A mower's drive wheel is open on its outer side, where mud would pack round the wheel screw. We need a cover that closes it and gives the wheel its face. Depths are measured inward from the wheel's outer face.

- Wheel recess: 181.2 mm across at the face, 180.6 mm at 14 mm deep.
- A groove 181.9 mm across runs from 14.1 to 15.5 mm deep.
- Twelve rib ends at 17 mm deep can carry the cover's edge.
- The wheel screw's head, 9.5 mm across, stands up to 19.3 mm deep.
- Three 8 mm holes in the wheel, 76 mm from the axis, let a rod push the cover off from behind.
- It may stand out 10 mm beyond the wheel's face.
- It must go on by hand without tools, and survive mud, sun and knocks from kerbs.
- 60,000 a year.

The groove in the wheel invites a snap fit, so the cover carries a bead round its edge and needs no screws. The bead is 181.6 mm across and passes a mouth of 180.6 mm. That squeezes the rim by 0.5 mm on the radius, or 0.55 % round its edge, which PP takes again and again. PP also shrugs off knocks and wet soil. Sun makes plain PP brittle and would crack the rim in time, so the cover must be moulded in a UV-stabilised grade.

It is injection moulded with a wall of about 2.2 mm. A flat disc this wide would be floppy, so the face is dished 9 mm deep and five raised spokes join in a star at the middle. Beside each spoke a pocket sinks 5 mm further. The star stands 5.5 mm beyond the wheel's face, inside the 10 mm allowed. Behind the star some 22 mm remains over the screw's head.

The mould parts at the bead. The bead has a small flat there for the gate, so its stub cannot jam in the wheel's groove.

CAD program (CadQuery, mm):

```python
"""Wheel cover, built along the wheel's axis: +z points outward, and the wheel's outer face lies on z = 182. Its snap bead has a flat, on which the gate lies clear of the wheel's groove"""

from math import atan2, cos, radians, sin, tan
import cadquery as cq


def outline(corners, grow=0.0, z=0.0):
    """A closed outline through corners (x, y, radius) that run anticlockwise, grown outward by grow."""
    points, arcs = [cq.Vector(x, y, z) for x, y, _ in corners], []
    for i, (point, (_, _, radius)) in enumerate(zip(points, corners)):
        a, b = (point - points[i - 1]).normalized(), (points[(i + 1) % len(points)] - point).normalized()
        turn = atan2(a.cross(b).z, a.dot(b))
        corner = point + cq.Vector(a.y + b.y, -a.x - b.x, 0) * (grow / (1 + a.dot(b)))
        r = max(radius + (grow if turn > 0 else -grow), 0.4)
        leg = r * tan(abs(turn) / 2)
        arcs.append((corner - a * leg, corner + (b - a).normalized() * (r / cos(turn / 2) - r), corner + b * leg))
    edges = []
    for before, arc in zip(arcs[-1:] + arcs, arcs):
        edges += [cq.Edge.makeLine(before[2], arc[0]), cq.Edge.makeThreePointArc(*arc)]
    return cq.Wire.assembleEdges(edges)


def tapered(corners, *levels):
    """A drafted block: the outline at each level (z, grow)."""
    return cq.Workplane(obj=cq.Solid.makeLoft([outline(corners, grow, z) for z, grow in levels], True))


def turned(profile):
    """A body of revolution from points (r, z)."""
    return cq.Workplane("XZ").polyline(profile).close().revolve(360, (0, 0, 0), (0, 1, 0))


WHEEL_Y = (137, 182)
TYRE_R = 94.5
TYRE_WALL = 4
SPOKES, SPOKE_PHASE, COVER_SEAT, COVER_BEAD, COVER_DISH, COVER_WALL = 5, 21, 165, 0.65, 9, 2.2
COVER_R, COVER_BEAD_Z = TYRE_R - TYRE_WALL - 0.35, COVER_SEAT + 2.8
COVER_GATE_X = COVER_R + 0.1
SPOKE = [(26, -6.6, 0.5), (86, -2.6, 0.5), (86, 2.6, 0.5), (26, 6.6, 0.5)]  # the five join in one flush star
COVER_POCKET = [(32, 12, 2), (71, 10, 2), (66, 28, 2), (31, 38, 2), (27, 24, 2)]


def cover_relief(t):
    """The wheel cover's dish with hub, spokes and the wedge-shaped pocket beside each spoke; or what lies t behind it."""
    r, face = COVER_R, WHEEL_Y[1]
    floor = face - COVER_DISH - t
    rim = [(r - t + 0.3, COVER_SEAT - 1), (r - t, face - 3.2)] if t else [(r - 0.2, COVER_SEAT), (r + COVER_BEAD - 0.02, COVER_SEAT + 1.8), (r + COVER_BEAD, COVER_BEAD_Z), (r, COVER_BEAD_Z), (r - 0.3, face - 1.5), (r - 1.3, face - 0.6)]
    angles = [SPOKE_PHASE + 360 * k / SPOKES for k in range(SPOKES)]
    star = [
        (x * cos(a) - y * sin(a), x * sin(a) + y * cos(a), radius)
        for a in map(radians, angles)
        for x, y, radius in SPOKE
    ]
    spokes = (
        cq.Workplane("XZ")
        .moveTo(4, face + 5.5 - t)
        .radiusArc((79.5 + t / 2, face - 3.6 - t), 320)
        .lineTo(79.5 + t / 2, floor - 2)
        .lineTo(0, floor - 2)
        .lineTo(0, face + 5.5 - t)
        .close()
        .revolve(360, (0, 0, 0), (0, 1, 0))
        .intersect(tapered(star, (floor - 1, 4.4 - t), (face + 6, 0.2 - t)))
    )
    relief = turned([(0, rim[0][1]), *rim, (82 + t * 0.7, face + 0.4 - t), (80.5 + t * 0.7, face - 2.5 - t), (78 + t * 0.8, face - 3 - t), (75 + t * 0.8, floor), (0, floor)])
    pocket = tapered(COVER_POCKET, (floor - 5, t - 1.5), (floor + 0.5, t))
    for angle in angles:
        relief = relief.cut(pocket.rotate((0, 0, 0), (0, 0, 1), angle))
    return relief.union(spokes)


beyond_gate = cq.Workplane("YZ").workplane(offset=COVER_GATE_X).center(0, WHEEL_Y[1]).rect(200, 100).extrude(10)

result = cover_relief(0).cut(cover_relief(COVER_WALL)).cut(beyond_gate)
```
